A contactor hangs on a rail on the front of a busbar adapter. Its lower edge needs something to stand on, so that pulling on its wires doesn't drag it down.

Datum: the middle, front face and lower end of the adapter's left module, one of two that are 45 wide; z up (mm).
- Two upright rows, 4.7 thick, outer faces at x ±18.3, necks at ±16.8; free depth behind them to 6.5.
- Screw holes at x ±15, from z 3.5 upward at pitch 5.
- One 2.5 × 8 screw, thread pitch 1.125, head 4.75 × 2.
- The contactor's lower edge lies at z 1.5 or up to 15 lower, to be met in steps of 3 or less.
- The rail above ends at z 33.5. Width up to 45.
- Load: 50 N downward, up to 15 in front of the face.
- Larger changes of height should not need the screw taken out. 20,000 a year.

A clamped slot would rely on friction from one small screw, so I let the screw's head take the load in shear. The slot has four round nests, 7.5 mm apart and 1.1 mm deep. Together with the 5 mm holes they give steps of 2.5 mm over 17.5 mm. The 3.2 mm slot cuts through the nests' walls, so the head bears on 1.55 mm of width: 50 / (1.55 × 1.1) = 29 MPa. One turn lifts it 1.125 mm, just clear of the nest, and the tray slides to the next one; the steps between need the screw in another hole.

Skirts and claws round the rows keep the tray from tipping forward. The ledge is 2 mm thick and reaches 18 mm forward at the sides and nearly 21 mm in the middle. Ribs make it 4.5 mm deep: 50 N at the front edge gives about 25 MPa at its root.

PA6-GF30 V0 carries that well, and two plain mould halves form the part, with the claws cored through notches in the top edge. There is a thumb grip on the right, and an eye below the ledge.

The model, in FreeCAD:

```python
"""Support. Ribbed tray that slides on the rows and carries the lower edge of a device on its ledge."""

import math

import FreeCAD as App
import Part
from FreeCAD import Vector

HALF = 22.5
DEPTH = 50
WALL, DRAFT, PLAY = 2, 0.5, 0.2
SIDES = (-1, 1)
SHOULDER = 6.5
ROW_X = 15
ROW_OUT = 18.3
ROW_THICK = 4.7
ROW_NECK = 16.8
HOLE_PITCH = 5
HOLE_Z = 3.5
DIN_WIDE = 35
RAIL_HALF = 22.4
PLATE = 2.5
RAIL_HOLES = (-5, 2.5, 21.25, 28.75)  # screw holes of the rail above, z from its middle
GRIP_X = ROW_NECK + PLAY
GRIP_Y = (ROW_THICK + PLAY, SHOULDER - PLAY)
SKIRT_X = ROW_OUT + PLAY
SCREW_D = 2.5
PAN_D = 4.75
SCREW_SEAT = 1.4
LOWER_SCREW = HOLE_Z + 10 * HOLE_PITCH  # the rows' holes that hold the rail above
LOWER_RAIL = LOWER_SCREW - RAIL_HOLES[1]
SUPPORT_TOP, SUPPORT_RIB, SUPPORT_TRAVEL, SLOT_WIDE = LOWER_RAIL - DIN_WIDE / 2 - 0.5, 4.5, 22.5, 3.2
NEST_PITCH, NESTS = 7.5, 4  # seats of the screw's head; one meets a hole of the row every 2.5 mm
SUPPORT_GRIP, SKIRT_RELIEF = SUPPORT_TOP - 3.5, (10, 28)
LEDGE_Z, LEDGE_Y, LEDGE_BOW, RIB_PITCH, RIB, THUMB_RIBS = (-3, -1), -18, 3, 10, 1.5, (1, 3.5, 6)
EYE_X, EYE_WIDE, EYE_Y, EYE_DROP, EYE_D = 17.2, 9.5, (-10, -7.5), 12, 3.2

FRONT = Vector(0, -1, 0)


def about(middle, size):
    return middle - size / 2, middle + size / 2


def drafted(x, y, z, at=None):
    """Drafted pad over three spans. It narrows along its `y` span, and is true to size at its start or `at`."""
    start, end = y
    if at is None:
        at = start
    slope = math.copysign(math.tan(math.radians(DRAFT)), end - start)
    (x0, x1), (y0, y1), (z0, z1) = sorted(x), sorted(y), sorted(z)
    a, b = (y0 - at) * slope, (y1 - at) * slope
    return Part.makeWedge(x0 + a, y0, z0 + a, z0 + b, x0 + b, x1 - a, y1, z1 - a, z1 - b, x1 - b)


def prism(corners):
    """A polygon in y and z, extruded over the whole width."""
    points = [Vector(-HALF, y, z) for y, z in corners]
    return Part.Face(Part.makePolygon(points + points[:1])).extrude(Vector(2 * HALF, 0, 0))


def support_front_cores():
    """Notches in the top edge, through which the grips are formed."""
    return [drafted((s * GRIP_X, s * (SKIRT_X + 0.1)), (-WALL, GRIP_Y[0]), (SUPPORT_GRIP, SUPPORT_TOP + 1), at=GRIP_Y[0]) for s in SIDES]


low, high = LEDGE_Z
support = drafted((-RAIL_HALF, RAIL_HALF), (0, LEDGE_Y - LEDGE_BOW), LEDGE_Z)
pads = [drafted((-RAIL_HALF, RAIL_HALF), (0, -WALL), (low, SUPPORT_TOP))]
for x in [(s * (RAIL_HALF - WALL), s * RAIL_HALF) for s in SIDES] + [about(n * RIB_PITCH, RIB) for n in (-1, 0, 1)]:
    pads.append(drafted(x, (0, -SUPPORT_RIB), (low, SUPPORT_TOP)))
    pads.append(drafted(x, (0, LEDGE_Y), (low, high + 2.5)))
pads.append(drafted((-RIB_PITCH, RIB_PITCH), (0, -SUPPORT_RIB), about(SUPPORT_TOP - SUPPORT_RIB, RIB)))
support = support.fuse(pads).removeSplitter()

# Bowed front edge, ramped rib ends
z = low - DEPTH
left, right = Vector(-HALF, LEDGE_Y, z), Vector(HALF, LEDGE_Y, z)
bow = Part.Arc(right, Vector(0, LEDGE_Y - LEDGE_BOW + PLAY, z), left).toShape()
sides = Part.makePolygon([left, Vector(-HALF, 0, z), Vector(HALF, 0, z), right])
outline = Part.Face(Part.Wire(sides.Edges + [bow]))
support = support.common(outline.extrude(Vector(0, 0, 2 * DEPTH)))
support = support.cut(prism([(LEDGE_Y, high + 0.5), (LEDGE_Y + 3, high + 3), (LEDGE_Y, high + 3)]))

# Thumb grip in the right bay
bay = (RIB_PITCH, RAIL_HALF - 1)
pads = [drafted(bay, (-WALL, -WALL - 0.8), about(z, 1.2)) for z in THUMB_RIBS]
pads.append(drafted(bay, (0, LEDGE_Y + 4), (high - 1, high + 1)))
support = support.fuse(pads).removeSplitter()

# Skirts and grips round the rows
for s in SIDES:
    support = support.fuse(drafted((s * SKIRT_X, s * RAIL_HALF), (0, GRIP_Y[1]), (low, SUPPORT_TOP)))
    support = support.cut(drafted((s * (SKIRT_X - 1), s * (RAIL_HALF - WALL)), (GRIP_Y[1], 0), SKIRT_RELIEF))
    support = support.fuse(drafted((s * GRIP_X, s * (SKIRT_X + 1)), GRIP_Y, (SUPPORT_GRIP, SUPPORT_TOP), at=0))
    support = support.removeSplitter()
support = support.cut(support_front_cores())
support = support.cut(prism([(0, low - 1), (SHOULDER, low - 1), (SHOULDER, high + SHOULDER), (0, high)]))

# Slot in the left bay
support = support.fuse(drafted((1 - RAIL_HALF, -RIB_PITCH), (-WALL, -PLATE), (high - 1, SUPPORT_GRIP - 0.5)))
support = support.removeSplitter()
r = SLOT_WIDE / 2
bottom, top = about(HOLE_Z + SUPPORT_TRAVEL / 2, SUPPORT_TRAVEL + SCREW_D - SLOT_WIDE)
a, b = Vector(-ROW_X - r, 0, bottom), Vector(-ROW_X - r, 0, top)
c, d = Vector(-ROW_X + r, 0, top), Vector(-ROW_X + r, 0, bottom)
slot = Part.Wire([
    Part.LineSegment(a, b).toShape(),
    Part.Arc(b, Vector(-ROW_X, 0, top + r), c).toShape(),
    Part.LineSegment(c, d).toShape(),
    Part.Arc(d, Vector(-ROW_X, 0, bottom - r), a).toShape(),
])
support = support.cut(Part.Face(slot).extrude(FRONT * PLATE))
# the screw's head lies in a nest and takes the load in shear
support = support.cut([
    Part.makeCylinder((PAN_D + 0.3) / 2, PLATE - SCREW_SEAT, Vector(-ROW_X, -SCREW_SEAT, HOLE_Z + n * NEST_PITCH), FRONT)
    for n in range(NESTS)
])

# Eye
support = support.fuse(drafted(about(EYE_X, EYE_WIDE), (EYE_Y[1], 0), (low - 0.3, high - 1)))
thick = EYE_Y[1] - EYE_Y[0]
eye = Part.makeBox(EYE_WIDE, thick, EYE_DROP + low + 1, Vector(EYE_X - EYE_WIDE / 2, EYE_Y[0], -EYE_DROP))
corners = [e for e in eye.Edges if e.BoundBox.ZMax < -EYE_DROP + 0.01 and e.BoundBox.YLength > thick / 2]
eye = eye.makeFillet(3.5, corners)
eye = eye.cut(Part.makeCylinder(EYE_D / 2, thick, Vector(EYE_X, EYE_Y[1], -EYE_DROP + EYE_WIDE / 2), FRONT))
support = support.fuse(eye).removeSplitter()

result = support
Part.show(result)
```
